An indoor guided vehicle runs on this tyre over dusty concrete with joints, at 640 N and with up to 300 N of pull in either direction. It belongs on an aluminium rim 53 mm wide: 155 mm in diameter over 4 mm at each edge and 151 mm between. The wheel turns at 150 rpm and must reach at least 1.3 m/s, the wheel arch clears 198 mm, and punctures are not acceptable. Dealers replace it together with the rim; the need is 300 a year.

At 150 rpm, 1.3 m/s needs at least 166 mm of diameter, and the arch stops at 198. I choose 190 mm, which gives 1.49 m/s and 19.5 mm of rubber between the tread and the rim's bed. Solid rubber cannot puncture.

Raw natural rubber is wrapped round the primed rim and cured there, so it bonds. It also fills the 2 mm deep bed between the rim's edges, which locks it sideways.

The mould parts in the middle of the tread. A shallow V there, 2 mm wide and 0.4 mm deep, keeps the flash line off the floor.

Each side has 62 crosswise grooves, 7 mm wide and 3 mm deep, which give dust somewhere to go. They run out through the 12.5 mm shoulders with level floors, so each mould half pulls straight off. Long and short ones alternate, starting 2.5 and 6.5 mm from the middle, and a long one always faces a short one. The ribs between them are only 2.6 mm wide, so their wear has to be tested.

CAD program (FreeCAD, mm):

```python
"""Tyre. Solid rubber, cured on the rim. Long and short grooves take turns, and a long one faces a short one."""

import math
import FreeCAD as App
import Part
from FreeCAD import Vector

TYRE_D = 190
TYRE_W = 53
RIM_D = 155
RIM_LIP = 4
RIM_BED_D = 151
SHOULDER_R, TREAD_PAIRS, GROOVE_W, GROOVE_DEPTH = 12.5, 31, 7, 3
LONG_GROOVE, SHORT_GROOVE, GROOVE_CORNER = 2.5, 6.5, 1  # where they end, from the middle of the tread
MID_GROOVE_W, MID_GROOVE_DEPTH = 2, 0.4


def polar(radius, angle, about=(0, 0)):
    return (about[0] + radius * math.cos(math.radians(angle)), about[1] + radius * math.sin(math.radians(angle)))


half, floor = TYRE_W / 2, TYRE_D / 2 - GROOVE_DEPTH
grooves = []
for side in (-1, 1):
    for step, (end, corner) in enumerate(((LONG_GROOVE, GROOVE_CORNER), (SHORT_GROOVE, GROOVE_W / 2 - 0.3))):
        turn = (step + (side > 0)) * 180 / TREAD_PAIRS
        bottom = end if side > 0 else -end - half
        groove = Part.makeBox(2 * GROOVE_DEPTH, GROOVE_W, half, Vector(floor, -GROOVE_W / 2, bottom))
        corners = [e for e in groove.Edges
                   if abs(e.CenterOfMass.z - side * end) < 1e-4 and e.BoundBox.XLength > GROOVE_DEPTH]
        groove = groove.makeFillet(corner, corners)
        for i in range(TREAD_PAIRS):
            grooves.append(groove.rotated(Vector(0, 0, 0), Vector(0, 0, 1), turn + i * 360 / TREAD_PAIRS))


def at(x, z):
    return Vector(x, 0, z)


bed, rim, tread = RIM_BED_D / 2, RIM_D / 2, TYRE_D / 2
bed_half = half - RIM_LIP
shoulder_x, shoulder_z = tread - SHOULDER_R, half - SHOULDER_R

lower_shoulder = Part.Arc(
    at(shoulder_x, -half),
    at(*polar(SHOULDER_R, -45, (shoulder_x, -shoulder_z))),
    at(tread, -shoulder_z),
).toShape()
middle = Part.makePolygon([
    at(tread, -shoulder_z),
    at(tread, -MID_GROOVE_W / 2),
    at(tread - MID_GROOVE_DEPTH, 0),
    at(tread, MID_GROOVE_W / 2),
    at(tread, shoulder_z),
])
upper_shoulder = Part.Arc(
    at(tread, shoulder_z),
    at(*polar(SHOULDER_R, 45, (shoulder_x, shoulder_z))),
    at(shoulder_x, half),
).toShape()
inside = Part.makePolygon([
    at(shoulder_x, half),
    at(rim, half),
    at(rim, bed_half),
    at(bed, bed_half),
    at(bed, -bed_half),
    at(rim, -bed_half),
    at(rim, -half),
    at(shoulder_x, -half),
])
section = Part.Face(Part.Wire([lower_shoulder] + middle.Edges + [upper_shoulder] + inside.Edges))
tyre = section.revolve(Vector(0, 0, 0), Vector(0, 0, 1), 360)
tyre = tyre.cut(grooves)

result = tyre
Part.show(result)
```
